This plate carries the pan motor and the relay board inside a camera head. Coordinates are from the pan axis, in mm.

It rests on four pillars with M4 threads: (80, -20), (48, -44), (30, 48) and (-6, -51). The last two hold 6 mm hollow dowels that stand 3.8 proud. The motor stands on top, its shaft pointing down at (56, 0), with an 18 mm pilot and M4 threads at x 38.3 and 73.7, y -5.7 and 29.7. Its pinion meshes with a gear centred on the pan axis, so that distance matters. Four board spacers clinch into 4.2 mm holes at x -27 and 55, y -53 and -25.

Keep clear of a nut 35 across its corners on the axis. Housing lugs reach in to y = ±59.5 at x = ±49. Tooth force is 200 N. The air may be damp. 5,000 a year.

All the interfaces lie in one plane, so a flat stamping in S235 does the job, zinc plated against damp. The dowel and spacer holes are drilled afterwards, and the locating hole is reamed.

The thickness is 4 mm. The dowels stand 3.8 proud, so a screw head over them clamps the plate and not the dowel.

One dowel locates, in a 6.02 mm hole at (30, 48). The other has a 6.3 mm hole and only stops rotation, so the pillar spacing need not be exact. Its 0.15 mm of play at 105 mm moves the motor shaft, 55 mm away, by less than 0.1 mm.

The outline is an L round the pan axis. Its inner edges stay 19 mm or more from the axis, which clears the nut's corners by over 1.5 mm. The long edge at y = -58 passes inside the lugs. The pilot hole is 18.2 mm, and the other screw holes are 4.5.

CAD program (FreeCAD, mm):

```python
"""Motor plate."""

import math
import FreeCAD as App
import Part
from FreeCAD import Vector


def sin(angle):
    return math.sin(math.radians(angle))


def cos(angle):
    return math.cos(math.radians(angle))


CLEAR = {2: 2.4, 3: 3.4, 4: 4.5, 5: 5.5}  # clearance holes
MODULE = 1
GEAR_TEETH = 80
PINION_TEETH = 32
PAN_CENTRES = MODULE * (GEAR_TEETH + PINION_TEETH) / 2
MOTOR_OFFSET = 12
MOTOR_PCD = 50
MOTOR_PILOT_D = 18
MOTOR_HOLES = [(MOTOR_PCD / 2 * cos(a), MOTOR_OFFSET + MOTOR_PCD / 2 * sin(a)) for a in (45, 135, 225, 315)]
SLEEVE_D = 6
SLEEVE_HOLE = SLEEVE_D + 0.02
PILLARS, SLEEVED_PILLARS = [(80, -20), (48, -44)], [(30, 48), (-6, -51)]
PLATE_T, PLATE_CORNER = 4, 5
PLATE_FREE_HOLE = SLEEVE_D + 0.3  # the first dowel locates the plate; the second, in this hole, only keeps it from turning
PLATE_OUTLINE = [(-33, -58), (66, -58), (87, -24), (87, 26), (68, 48), (38, 55), (23, 55), (23, -19), (-33, -19)]
BOARD_AT = (14, -39)
STANDOFF_D = 4.2
BOARD_HOLES = [(x, y) for x in (-41, 41) for y in (-14, 14)]


def outline(points, height, radius=0):
    wire = Part.makePolygon([Vector(x, y, 0) for x, y in [*points, points[0]]])
    solid = Part.Face(wire).extrude(Vector(0, 0, height))
    if radius:
        corners = [e for e in solid.Edges if e.BoundBox.ZLength > height / 2]
        solid = solid.makeFillet(radius, corners)
    return solid


STANDOFFS = [(BOARD_AT[0] + x, BOARD_AT[1] + y) for x, y in BOARD_HOLES]
PAN_MOTOR_SCREWS = [(PAN_CENTRES + x, y) for x, y in MOTOR_HOLES]
PLATE_HOLES = [(MOTOR_PILOT_D + 0.2, [(PAN_CENTRES, 0)]), (CLEAR[4], PAN_MOTOR_SCREWS + PILLARS), (SLEEVE_HOLE, SLEEVED_PILLARS[:1]), (PLATE_FREE_HOLE, SLEEVED_PILLARS[1:]),
               (STANDOFF_D, STANDOFFS)]

plate = outline(PLATE_OUTLINE, PLATE_T, PLATE_CORNER)
for diameter, places in PLATE_HOLES:
    for x, y in places:
        plate = plate.cut(Part.makeCylinder(diameter / 2, PLATE_T + 2, Vector(x, y, -1)))

result = plate
Part.show(result)
```
